Half of a scanner's cover, the half at y < 0. The scanner hangs on a robot's tool face, whose centre is the origin; z points away from the robot, x runs along the scanner.

- A metal spine 12 thick, centred on y = 0, carries everything. It has M3 threads for the cover at (x, z) = (-97, 90) and (101, 97).
- Two sleeves Ø10 at (-20, 97) and (12, 97) run out to y = -18. They take the clamping force of the robot's bracket, whose cheek stands at y = -18.1 from x = -36 to 28 and reaches up to z = 118.
- Two cameras, 64 long, end in light rings Ø54 × 12, with faces at (-57, 156) and (120, 176), each tilted 10° inward.
- A laser looks out at x = 46 through an 11 mm nose.
- The cable's boot, neck Ø9.2, enters at x = -93, z = 48.

It takes knocks, no load. 150 a year.

The cover is a deep, faceted shape with two tilted pods. At 150 a year a mould of this size doesn't pay, so I sinter it in PA12, which also needs no draft, and paint it.

The wall is 2.5 to 3.5 mm square to every facet, and at least 2.5 mm in the pods. Taken off within each cross-section, 2.5 mm would be thinner square to the steep facets: 2.4 mm in the pods and only 1.1 mm at the upper edge at x = 154, which is too weak for an end that takes knocks. So the inside has sections of its own. At the cable's port they leave just 2.5 mm, which the boot's groove takes. The outside is faceted and up to 37 mm deep from the joint at y = 0, with a conical pod round each camera and an opening of 55 for its light ring. Between x = -38 and 30 the cover narrows to 17.5 mm, which leaves 0.6 mm to the bracket's cheek and lets the sleeves stand out by 0.5 mm. At 18 mm it would have only 0.1 mm to the cheek. That is too little: sintered PA12 varies by about 0.3 mm and the paint adds up to 0.1 mm, so the cover could jam in the bracket or stand proud of the sleeves. At 17.5 mm the sleeves still stand out by 0.1 mm at worst.

The pods' root is Ø64, which leaves 1.6 mm between the pod at x = -57 and the end of the cheek. With a root of Ø68 this pod would run 0.1 mm into the cheek, just under its top.

Two Ø10 bosses reach in to the spine, and each M3 screw clamps 3 mm of plastic on it. Two thicker bosses have 11 mm holes for the sleeves, with 2 mm of wall round them. With the same 0.3 mm, and paint on both sides, a hole of 10.3 mm could shrink to 9.8 mm, too small for a sleeve of 10; one of 11 mm keeps at least 10.5 mm. So the sleeves stand free, and the bracket's force passes the plastic by. The laser has a 12 mm window, and half of the cable's 9 mm port lies in the joint. A bar across the front and an open loop at one end are part of the same print.

The other half of the cover is this one's mirror image. I ask its designer for the same face at 17.5 mm, root of Ø64, 11 mm holes and inside, so that it clears the other cheek and the two halves meet flush.

The part in build123d (millimetres):

```python
"""Far shell."""

import functools
from types import SimpleNamespace as Sizes
from build123d import *

CLEAR = {2: 2.4, 2.5: 2.9, 3: 3.4, 4: 4.5, 5: 5.5, 6: 6.6, 8: 9}
COUNTERBORE = {2.5: 5, 3: 6, 4: 7.5, 5: 9.5, 6: 11}
SINK = 0.2  # each cut starts this far outside the place given to drill
SADDLE = Sizes(x0=-36, x1=28, cheek=7, floor=12, top=118, corner=3, grip=5, screw=16, bolts=((-20, 97), (12, 97)))
SHELL_ROWS = ((-119, 62, 118, 18, 7), (-106, 48, 134, 31, 14), (-76, 48, 140, 36, 17), (-50, 60, 128, 27, 12), (-38, 76, 116, 17.5, 7), (30, 76, 116, 17.5, 7), (36, 74, 160, 20, 9),
              (62, 64, 162, 25, 11), (82, 69, 158, 26, 12), (92, 81, 156, 28, 12), (120, 78, 158, 37, 18), (154, 74, 152, 33, 15), (166, 84, 128, 19, 8))
SHELL_WALL = 2.5
# the sections of the room inside: they leave SHELL_WALL or more square to every facet, and just SHELL_WALL at the cable's port, for the boot's groove
ROOM_ROWS = ((-116.5, 64.5, 115.5, 15.5, 5.7), (-104.8, 50.5, 131.5, 28.5, 12.8), (-76.6, 50.5, 137.3, 33.3, 15.7), (-51.2, 62.6, 125.5, 24.5, 10.7), (-39.3, 78.5, 113.5, 15, 5.8),
             (32.5, 78.5, 113.5, 15, 5.8), (38.5, 76.5, 157.5, 17.5, 7.7), (62, 66.7, 159.4, 22.4, 9.7), (81, 71.8, 155.5, 23.2, 10.6), (91.2, 84, 153.4, 25.1, 10.5),
             (120, 80.6, 155.4, 34.3, 16.6), (152.3, 76.8, 149.5, 30.5, 13.8), (163.5, 86.5, 125.5, 16.5, 6.7))
PODS = ((-57, 156, 10), (120, 176, -10))  # face of each light ring: x, z, tilt toward +x
POD = Sizes(d=60, root=64, long=38, back=7)  # the root clears the end of the bracket's cheek
CAMERA = Sizes(long=64, body=29, body_long=28, lens=28, ring=54, ring_bore=30, ring_long=12, holes=18, screw=20, bar=15)
LASER = Sizes(x=46, long=50, side=16, window=12, holes=10, screw=25, grip=20)
SPINE = Sizes(thick=12, back=86, front=106, corner=4.5)
SHELL_SCREWS, SHELL_BOSS, SHELL_GRIP = ((-97, 90), (101, 97)), 10, 3
HANDLE_BOSS, SLEEVE = 15, Sizes(d=10, bore=6.3, hole=11)  # the saddle's bolts clamp the spine through steel sleeves
FRONT_BAR = Sizes(x0=-36, x1=38, z0=147, z1=155, half=6)
GUARD = Sizes(outer=((-117, 108), (-120, 148), (-114, 160), (-104, 159), (-88, 146), (-100, 126)), inner=((-113, 134), (-114, 147), (-109, 153), (-98, 145), (-103, 137)), half=8)
CABLE_PORT = Sizes(x=-93, z=SHELL_ROWS[1][1], hole=9, boot=16)
UP, DOWN = (Align.CENTER, Align.CENTER, Align.MIN), (Align.CENTER, Align.CENTER, Align.MAX)
FLIP = Rot(180, 0, 0)


def drill(places, d, depth):
    with Locations(*[at * Pos(0, 0, SINK) for at in places]):
        Cylinder(d / 2, depth + SINK, align=DOWN, mode=Mode.SUBTRACT)


def counterbore(places, m, depth, grip):
    drill(places, COUNTERBORE[m], depth - grip)
    drill(places, CLEAR[m], depth)


HANDLE = 18  # the sleeves' ends; the cover's face lies 0.5 under them
CHEEK = HANDLE + 0.1


def saddle_bolts(y):
    return [Pos(x, y, z) * Rot(-90, 0, 0) for x, z in SADDLE.bolts]


POD_PLACES = [Pos(x, 0, z) * Rot(0, tilt, 0) for x, z, tilt in PODS]
LASER_PLACE = Pos(LASER.x, 0, SPINE.front)
PORT_PLACE = Pos(CABLE_PORT.x, 0, CABLE_PORT.z) * FLIP


def shell_body(wall):
    """The faceted housing with its two pods or, given a wall, the room inside, which runs out through the pods' fronts."""
    rims = []
    for x, z0, z1, half, bevel in (ROOM_ROWS if wall else SHELL_ROWS):
        corners = [(half - bevel, z0), (half, z0 + 1.4 * bevel), (half, z1 - 1.4 * bevel), (half - bevel, z1)]
        with BuildSketch(Plane.YZ.offset(x)) as rim:
            Polygon(*corners, *[(-y, z) for y, z in corners[::-1]], align=None)
        rims.append(rim.sketch.face())
    with BuildPart() as body:
        loft(rims, ruled=True)
        with Locations(*[at * Pos(0, 0, -POD.back + wall) for at in POD_PLACES]):
            Cone(POD.root / 2 - 1.1 * wall, POD.d / 2 - 1.1 * wall, POD.long, align=DOWN)  # a tenth more makes up for the taper
    return body.part


@functools.cache
def shell():
    outside = shell_body(0)
    with BuildPart() as room:
        add(shell_body(SHELL_WALL))
        for spots, d in ((SHELL_SCREWS, SHELL_BOSS), (SADDLE.bolts, HANDLE_BOSS)):  # bosses that bear on the spine
            with Locations(*[Pos(x, side * SPINE.thick / 2, z) * Rot(-90 * side, 0, 0) for x, z in spots for side in (-1, 1)]):
                Cylinder(d / 2, 50, align=UP, mode=Mode.SUBTRACT)
    with BuildPart() as part:
        add(outside)
        with Locations(((FRONT_BAR.x0 + FRONT_BAR.x1) / 2, 0, (FRONT_BAR.z0 + FRONT_BAR.z1) / 2 - 4)):
            Box(FRONT_BAR.x1 - FRONT_BAR.x0, 2 * FRONT_BAR.half, FRONT_BAR.z1 - FRONT_BAR.z0, rotation=(0, -5, 0))
        with BuildSketch(Plane.XZ):
            Polygon(*GUARD.outer, align=None)
            Polygon(*GUARD.inner, align=None, mode=Mode.SUBTRACT)
        extrude(amount=GUARD.half, both=True)
        add(room.part, mode=Mode.SUBTRACT)
        drill(POD_PLACES, CAMERA.ring + 1, CAMERA.ring_long + 1)
        drill([LASER_PLACE * Pos(0, 0, LASER.long + 10)], LASER.window, 12)
        drill([PORT_PLACE * Pos(0, 0, 6)], CABLE_PORT.hole, 12)
        drill(saddle_bolts(CHEEK), SLEEVE.hole, 2 * CHEEK)
        for side in (-1, 1):
            counterbore(shell_screws(side, 50), 3, 50 - SPINE.thick / 2, SHELL_GRIP)
    return part.part


def shell_screws(side, y):
    return [Pos(x, side * y, z) * Rot(-90 * side, 0, 0) for x, z in SHELL_SCREWS]


def make_near_shell():
    with BuildPart() as part:
        add(shell())
        split(bisect_by=Plane.XZ, keep=Keep.BOTTOM)
    return part.part


with BuildPart() as part:
    add(make_near_shell())
    mirror(about=Plane.XZ, mode=Mode.REPLACE)

result = part.part
```
